A depth camera looks down at the bench from above a robot's shoulders. This part holds it up there. It doesn't move, but the picture must stay still while the arms work: first resonance above 50 Hz.

- Below: a 4.76 mm plate with four 4.5 mm holes in a line across the robot, 16 and 25 mm to either side of the middle. Screws come up from underneath.
- Above: the camera's seat, fixed from behind by two M3 screws, 25 mm to either side and 110 mm above the plate. Its mounting face lies 3.97 mm behind the line of holes.
- The camera's lowest edge is 123 mm above the plate; stay below it.
- Camera and seat weigh about 0.1 kg, centred some 148 mm up at most.
- In plain sight, so painted. Three a year.

The four holes in a row suggest a flat upright, screwed on through its lower edge. I mill it from 6061 plate, 7.94 mm thick when finished, so that the rear face falls where the seat wants it. It is 60 mm wide and 118 mm high, 5 mm below the camera.

The M4 threads in the lower edge are 9 mm deep and keep about 2 mm of metal on either side. The seat's M3 threads go right through.

A tall window, 40 mm wide, and a small one below it cut the weight from about 150 to 90 g. Beside the tall one stand two legs of 10 × 7.94 mm. Even if they ran the whole height, the stiffness would be 3 × 69,000 × 834 / 148³ = 53 N/mm. With 0.12 kg on top, part of it the neck's own, that gives about 100 Hz, twice what is asked.

The part in build123d (millimetres):

```python
"""Neck."""

import math
from functools import cache
from build123d import *

CUT = Mode.SUBTRACT
PITCH = {2: 0.4, 2.5: 0.45, 3: 0.5, 4: 0.7, 5: 0.8, 6: 1, 10: 1.5}  # ISO 261


def polar(radius, angle):
    return radius * math.cos(math.radians(angle)), radius * math.sin(math.radians(angle))


NECK_W = 60
NECK_H = 118
NECK_T = 7.94
NECK_SCREWS = (-25, -16, 16, 25)
SEAT_SCREWS = [(-25, NECK_H - 8), (25, NECK_H - 8)]


def spot(axis, point, along):
    """The point whose sketch coordinates are (x, y) across Z, (y, z) across X or (x, z) across Y."""
    u, v = point
    return Vector({"X": (along, u, v), "Y": (u, along, v), "Z": (u, v, along)}[axis])


def across(axis, along):
    return {"X": Plane.YZ.offset(along), "Y": Plane.XZ.offset(-along), "Z": Plane.XY.offset(along)}[axis]


def joined(arcs):
    """The face inside a round of corners (one point) and arcs (three points), joined by lines."""
    edges = []
    for arc, following in zip(arcs, arcs[1:] + arcs[:1]):
        if len(arc) == 3:
            edges.append(Edge.make_three_point_arc(*arc))
        if (arc[-1] - following[0]).length > 1e-6:
            edges.append(Edge.make_line(arc[-1], following[0]))
    return Face(Wire(edges))


def outline(*points):
    """A polygon; a third number rounds that corner."""
    arcs = []
    for k, (u, v, *radius) in enumerate(points):
        corner = Vector(u, v)
        if not any(radius):
            arcs.append([corner])
            continue
        back, on = ((Vector(points[j % len(points)][:2]) - corner).normalized() for j in (k - 1, k + 1))
        half, r = math.acos(back.dot(on)) / 2, radius[0]
        arcs.append([corner + back * (r / math.tan(half)), corner + (back + on).normalized() * (r / math.sin(half) - r), corner + on * (r / math.tan(half))])
    return joined(arcs)


def belt(*discs):
    """What a belt encloses that runs anticlockwise round discs (u, v, radius) and points (u, v)."""
    discs = [(*d, 0)[:3] for d in discs]
    normals = [math.degrees(math.atan2(b[1] - a[1], b[0] - a[0]) - math.acos((a[2] - b[2]) / math.dist(a[:2], b[:2]))) for a, b in zip(discs, discs[1:] + discs[:1])]
    return joined([[Vector(u, v) + Vector(polar(r, normals[k - 1] + share * ((normals[k] - normals[k - 1]) % 360))) for share in ((0, 0.5, 1) if r else (0,))] for k, (u, v, r) in enumerate(discs)])


def oblong(u0, u1, v0, v1, r=0):
    return outline((u0, v0, r), (u1, v0, r), (u1, v1, r), (u0, v1, r))


def prism(axis, sketch, start, end, mode=Mode.ADD, at=Location()):
    extrude(at * (across(axis, start) * sketch), abs(end - start), dir=heading(at, spot(axis, (0, 0), end - start)), mode=mode)


def rounds(axis, points, d, start, end, mode=Mode.ADD, at=Location()):
    add([at * Solid.make_cylinder(d / 2, abs(end - start), Plane(spot(axis, p, start), z_dir=spot(axis, (0, 0), end - start))) for p in points], mode=mode)


def holes(axis, points, d, start, end, at=Location()):
    rounds(axis, points, d, start, end, CUT, at)


def tapped(axis, points, m, start, end, at=Location()):
    """Blind threads, with the tap drill's run-out."""
    holes(axis, points, m, start, end, at)
    holes(axis, points, m - PITCH[m], end, end + math.copysign(2.5 * PITCH[m], end - start), at)


def where(at, *point):
    return (at * Pos(*point)).position


def heading(at, way):
    return (where(at, *way) - at.position).normalized()


@cache
def make_neck():
    with BuildPart() as neck:
        prism("Y", oblong(-NECK_W / 2, NECK_W / 2, 0, NECK_H), -NECK_T / 2, NECK_T / 2)
        prism("Y", belt((0, 64, 20), (0, 93, 20)), -NECK_T, NECK_T, CUT)
        prism("Y", oblong(-10, 10, 8, 36, 3.5), -NECK_T, NECK_T, CUT)
        tapped("Z", [(x, 0) for x in NECK_SCREWS], 4, 0, 9)
        holes("Y", SEAT_SCREWS, 3, -NECK_T, NECK_T)
    return neck.part


result = make_neck()
```
